The battery of this robot vacuum hangs under the top deck, across the nose. Its weight there keeps the robot from tipping back when the rear water tank is full, and the part that holds it should help: make it weigh at least 140 g.

Datum is the middle of the pack's underside. The pack is 136 mm long, 37.5 mm wide and 19.5 mm high, weighs 205 g and has a soft sleeve. Foam pads press it down from the deck, which is 20.9 mm above the datum. Two screw bosses, 6.4 mm wide, come down from the deck at ±71.7 mm along the pack and end level with its underside; they take 2.6 mm screws from below.

The steel stem of the front caster, 4 mm thick, stands 18 mm ahead of the datum and ends 2.6 mm below the pack. It must never reach the cells, even if the robot is dropped on its nose. Yearly quantity 60,000.

Weight and a shield against the stem both point to steel. A channel of 2 mm galvanised sheet fits in the 2.6 mm under the pack and leaves 0.6 mm to the stem. At 60,000 a year a progressive die pierces it, bends it and cuts it off.

The channel is 38.5 mm wide inside, 0.5 mm clear of the pack on each side. Its flanges are 132 mm long and rise 17 mm beside the pack. They stiffen the sheet and stop 3.9 mm short of the deck. With the base this makes about 21,000 mm³, or 165 g.

The base runs on to 156 mm as a tongue at each end, 30.5 mm wide, with a 3 mm hole for the screw. The bosses stand 0.5 mm beyond the pack's ends, so they keep it from sliding and the tray needs no end walls.

The inside bends have a 2 mm radius, equal to the thickness, so the sheet doesn't crack and no sharp corner meets the sleeve at the bends. The flanges end 2 mm short of the pack's ends and 0.5 mm from its sleeve, and a burr on a square cut edge there could cut through to the cells. So the die leaves its burr on the outside of the channel and, while the sheet is still flat, presses a 0.5 mm radius on the edges of the flanges and bends, inside and out. The radius runs on along the tongues' sides, as the pack reaches 2 mm over them; the tongues' ends, where the tray is cut off, stay square, 10 mm beyond the pack. A burr left on the outside could start a crack in the bends and chafe the leads that rise close behind the tray.

CAD program (CadQuery, mm):

```python
"""Battery tray. A steel channel that is screwed up under the deck. It shields the cells from the caster's stem, and helps them to keep the nose down.
The origin is the middle of the tray's underside; the pack's underside, the datum, lies at z = 2."""

import cadquery as cq

CLEAR = 2.9
BATTERY = (136, 37.5, 19.5)
TRAY_T, TRAY_H, TRAY_W, TRAY_L, TRAY_FLANGE, TRAY_HOLES = 2, 19, BATTERY[1] + 1, 156, 132, [(71.7, 0), (-71.7, 0)]  # the deck's two bosses, above the holes, keep the pack from sliding
TRAY_EDGE_R = 0.5  # pressed on the flat sheet, whose burr lies outside, so that no edge cuts the pack's sleeve

half, t = TRAY_W / 2, TRAY_T
section = (
    cq.Workplane("YZ")  # sketched in y and z, pulled along +x
    .moveTo(-half - t, TRAY_H)
    .lineTo(-half - t, 2 * t)
    .tangentArcPoint((t - half, 0), relative=False)
    .lineTo(half - t, 0)
    .tangentArcPoint((half + t, 2 * t), relative=False)
    .lineTo(half + t, TRAY_H)
    .lineTo(half, TRAY_H)
    .lineTo(half, 2 * t)
    .tangentArcPoint((half - t, t), relative=False)
    .lineTo(t - half, t)
    .tangentArcPoint((-half, 2 * t), relative=False)
    .lineTo(-half, TRAY_H)
    .close()
)
tray = section.extrude(TRAY_FLANGE / 2, both=True)
tray = tray.union(cq.Workplane("XY").rect(TRAY_L, TRAY_W - 4 * t).extrude(t))
# the inner corners between the tongues and the channel
tray = (
    tray.edges("|Z")
    .filter(lambda e: e.Center().z < t and abs(e.Center().x) < TRAY_L / 2 - t)
    .fillet(t / 2)
)
# the flanges' tops and ends, inside and out; from the ends the radius runs on round the bends and along the tongues' sides
tray = (
    tray.edges()
    .filter(lambda e: e.Center().z > TRAY_H / 2 and e.Length() > 2 * t)
    .fillet(TRAY_EDGE_R)
)
tray = tray.cut(cq.Workplane("XY").pushPoints(TRAY_HOLES).circle((CLEAR + 0.1) / 2).extrude(t))

result = tray
```
